Low down on the far side of a belt table's base, a rail ties the tail leg to the middle leg, whose facing sides are 1175 mm apart, and serves as the shelf for the air manifold. The legs are 75 mm square, and a pack arriving at the table's stop may push the base lengthwise with up to 1300 N. Measured from the rail's middle, the manifold sits on top with M5 screws at 77 mm toward the tail and 27 mm toward the head, both 13 mm outward of the centre line; one tube clip on top and three cable mounts on the outer side also take M5 screws, all of it amid sawdust, and 40 rails are made a year.

This rail carries little: even the whole 1300 N along it gives only 1300 / 660 = 2 N/mm² in a 75 × 45 mm tube with a 3 mm wall. I therefore keep the wall thin. The 75 mm width matches the legs and leaves a flat shelf for the manifold.

A 3 mm wall holds fewer than four turns of an M5 thread, too few for screws that are undone in service. The six fixing points are therefore 7 mm holes for blind rivet nuts, which bring a longer thread of their own. Each hole is sunk to 8 mm across at the surface, 0.5 mm deep, so that the nut's head lies flush and manifold and clips sit flat.

The tube is S235, which welds readily to the legs. It is sawn to 1175 mm and drilled, with no special tooling for 40 a year, and painted with the welded base. The underside has one 8 mm hole in the middle.

The model, in CadQuery:

```python
"""Manifold rail."""

import math

import cadquery as cq

RIVET_NUT = {5: (7, 5.6, 9.8, 5.5)}  # hole, bore of the neck, depth as set, thread
RIVET_HEAD = 0.5
VENT = 8  # in tubes that welding shuts
TUBE = 75
FLAT_TUBE, FLAT_WALL = 45, 3  # height of the 75 x 45 tube
LEG_PITCH = 1250
BASE_W = 830
LEG_Y = (BASE_W - TUBE) / 2
AIR_TUBE = 8
MANIFOLD_X = -630
MANIFOLD_SCREWS = ((-72, 13), (32, 13))
CLIP_REACH = 8
MOUNT_REACH = 14
TWIN_LOOP = 2 * AIR_TUBE
SWITCH_TIE_XS = range(-130, -500, -175)


def rivet_holes(body, m, plane, points):
    """Through the flat tube's wall, sunk so that a rivet nut lies flush."""
    d = RIVET_NUT[m][0]
    return (
        body.copyWorkplane(plane)
        .pushPoints(points)
        .cskHole(d, d + 2 * RIVET_HEAD, 90, depth=FLAT_WALL)
    )


def flat_tube(length):
    r = 2 * FLAT_WALL
    bore = (
        cq.Workplane("XY")
        .box(length, TUBE - 2 * FLAT_WALL, FLAT_TUBE - 2 * FLAT_WALL)
        .edges("|X")
        .fillet(r - FLAT_WALL)
    )
    return (
        cq.Workplane("XY")
        .box(length, TUBE, FLAT_TUBE)
        .edges("|X")
        .fillet(r)
        .cut(bore)
        .copyWorkplane(cq.Workplane("XY", origin=(0, 0, -FLAT_TUBE / 2)))
        .circle(VENT / 2)
        .cutBlind(FLAT_WALL)
    )


def make_low_rail():
    return flat_tube(LEG_PITCH - TUBE)


top = cq.Workplane("XY", origin=(0, 0, FLAT_TUBE / 2))
side = cq.Workplane("ZX", origin=(0, TUBE / 2, 0))  # local x is up, local y along the rail

# the supply clip's screw stands off the tubes, square to their run
reach = (CLIP_REACH + TWIN_LOOP / 2) / math.hypot(1, 3)
supply_clip = (-445 + LEG_PITCH / 2 + reach, 355 - LEG_Y + 3 * reach)

rail = make_low_rail()
rail = rivet_holes(rail, 5, top, [(MANIFOLD_X + LEG_PITCH / 2 + u, v) for u, v in MANIFOLD_SCREWS])

# M5 for the clips and tie mounts
rail = rivet_holes(rail, 5, top, [supply_clip])
rail = rivet_holes(rail, 5, side, [(-MOUNT_REACH / 2, x + LEG_PITCH / 2) for x in SWITCH_TIE_XS])

result = rail
```
